An 80 g camera drum turns slowly through 65° on a hollow ABS trunnion, 11.9 mm in diameter, that lies in an open half seat, and this part must keep it there when the car is tipped over or knocked. The seat is 2.6 mm thick and ends level with the trunnion's axis; a round post of 2.7 mm radius stands 9.7 mm from the axis on each side, with the same top height and a pilot for a 2 mm screw. On the drum's side a shoulder of 6.7 mm radius turns 0.25 mm from the seat's face. It works dry, indoors; we need 50,000 a year.

The load is under 1 N at rest, so friction and fit matter more than strength. I choose acetal, which runs dry against ABS, and mould it in one piece.

A half ring with a 12.2 mm bore closes the seat and leaves the trunnion a little over 0.1 mm all round. Its wall is 1.6 mm. The ring is 2.6 mm thick, the same as the seat, and I trim the foot flush with it there, so nothing touches the turning shoulder.

The two feet are 2 mm thick and follow the posts' round outline, with 2.3 mm holes for the screws. The underside is flat, so the tool parts there, and its core forms the half bore and both holes without a slide.

CAD program (CadQuery, mm):

```python
"""Trunnion cap."""

import cadquery as cq

DRAFT = 0.6
CLEAR_R = 1.15
POST_LEFT_Y, POST_R, POST_WEB = 9.7, 2.7, 2.6
CAP_T = 2
TRUNNION_R = 6


def make_trunnion_cap():
    cap = (
        cq.Workplane("XY")
        .slot2D(2 * POST_LEFT_Y + 2 * POST_R, 2 * POST_R, 90)
        .extrude(CAP_T, taper=DRAFT)
    )
    arch_r = TRUNNION_R + 1.7
    arch = (
        cq.Workplane("YZ")
        .moveTo(-arch_r, 0)
        .threePointArc((0, arch_r), (arch_r, 0))
        .close()
        .extrude(POST_WEB / 2, both=True)
    )
    trunnion = cq.Workplane("YZ").circle(TRUNNION_R + 0.1).extrude(POST_WEB / 2, both=True)
    side_x = (POST_WEB / 2 + 4) / 2
    sides = (
        cq.Workplane("XY")
        .pushPoints([(-side_x, 0), (side_x, 0)])
        .rect(4 - POST_WEB / 2, 2 * (TRUNNION_R + 1.3))
        .extrude(CAP_T)
    )
    holes = (
        cq.Workplane("XY")
        .pushPoints([(0, -POST_LEFT_Y), (0, POST_LEFT_Y)])
        .circle(CLEAR_R)
        .extrude(CAP_T)
    )
    return cap.union(arch).cut(trunnion).cut(sides).cut(holes)


result = make_trunnion_cap()
```
